- Job: spreads gas evenly to seven jets that blow into a boiler's burner blades.
- Datum: the chamber floor on which it stands, the boiler's centre line, and the rail's own middle plane, front to back.
- Jets: M6 × 0.75, thread 4.5 mm long, bore 1.3 mm; axes 17 mm above the floor, 24 mm apart, the middle one on the centre line, facing forward.
- Gas inlet: from below, G1/2 thread 11 mm long, 36 mm right of centre.
- Floor screws: M4 from below, 48 mm left and 72 mm right of centre, 9 mm forward of the middle plane.
- Room: the floor's upturned rear flange, 18 mm high, 15.4 mm behind the middle plane, and the back panel above it at 16.2 mm; burner 24.6 mm in front of the middle plane, fire box 49 mm above the floor.
- Load: gas at up to 20 mbar; must be gas-tight.
- Environment: air to 85 °C.
- Quantity: 20,000 a year.

Even flow comes from a passage much larger than the jets. A 15 mm bore has 177 mm² against 9.3 mm² for all seven, so the pressure hardly falls along it and the inlet can sit off centre.

The section is constant, which suits an aluminium extrusion sawn to 192 mm. It is 28 mm wide and 29 high, with the upper corners cut off. The width leaves 6.5 mm of wall beside the bore, more than the jets' 4.5 mm threads need. The bore lies at jet height, 17 mm up, so each jet hole is one straight drilling.

Both ends of the bore are tapped G3/8 for plugs, which also lets the rail be cleaned out after drilling. The G1/2 inlet is tapped 14 mm deep and opens into the bore.

The floor screws sit forward, beside the bore and not under it. There their 11 mm holes leave 2 mm of metal to the gas; on the middle plane they would break through the 9.5 mm floor.

CAD program (CadQuery, mm):

```python
"""Injector rail."""

import cadquery as cq

BLADES = 7
BLADE_PITCH = 24
BLADE_X = [(k - (BLADES - 1) / 2) * BLADE_PITCH for k in range(BLADES)]
GAS_X = 36
JET_H = 17
RAIL_L, RAIL_W, RAIL_H, RAIL_BORE, RAIL_SCREWS = 192, 28, 29, 15, [(-48, -9), (72, -9)]
G38 = (16.662, 1.337)
G12 = (20.955, 1.814)
PORT_THREAD = 14

RAIL_SECTION = [(-RAIL_W / 2, 0), (RAIL_W / 2, 0), (RAIL_W / 2, RAIL_H - 5), (RAIL_W / 2 - 5, RAIL_H), (5 - RAIL_W / 2, RAIL_H), (-RAIL_W / 2, RAIL_H - 5)]

rail = cq.Workplane("YZ").polyline(RAIL_SECTION).close().extrude(RAIL_L / 2, both=True)

rail = rail.cut(cq.Workplane("YZ", origin=(0, 0, JET_H)).circle(RAIL_BORE / 2).extrude(RAIL_L / 2, both=True))
for end, depth in ((-RAIL_L / 2, 14), (RAIL_L / 2, -14)):
    rail = rail.cut(cq.Workplane("YZ", origin=(end, 0, JET_H)).circle(G38[0] / 2).extrude(depth))

rail = rail.cut(cq.Workplane("XZ").pushPoints([(x, JET_H) for x in BLADE_X]).circle(6 / 2).extrude(RAIL_W))  # M6 x 0.75

rail = rail.cut(cq.Workplane("XY").center(GAS_X, 0).circle(19 / 2).extrude(JET_H))
rail = rail.cut(cq.Workplane("XY").center(GAS_X, 0).circle(G12[0] / 2).extrude(PORT_THREAD))

rail = rail.cut(cq.Workplane("XY").pushPoints(RAIL_SCREWS).circle(3.3 / 2).extrude(11))
rail = rail.cut(cq.Workplane("XY").pushPoints(RAIL_SCREWS).circle(4 / 2).extrude(9))

result = rail
```
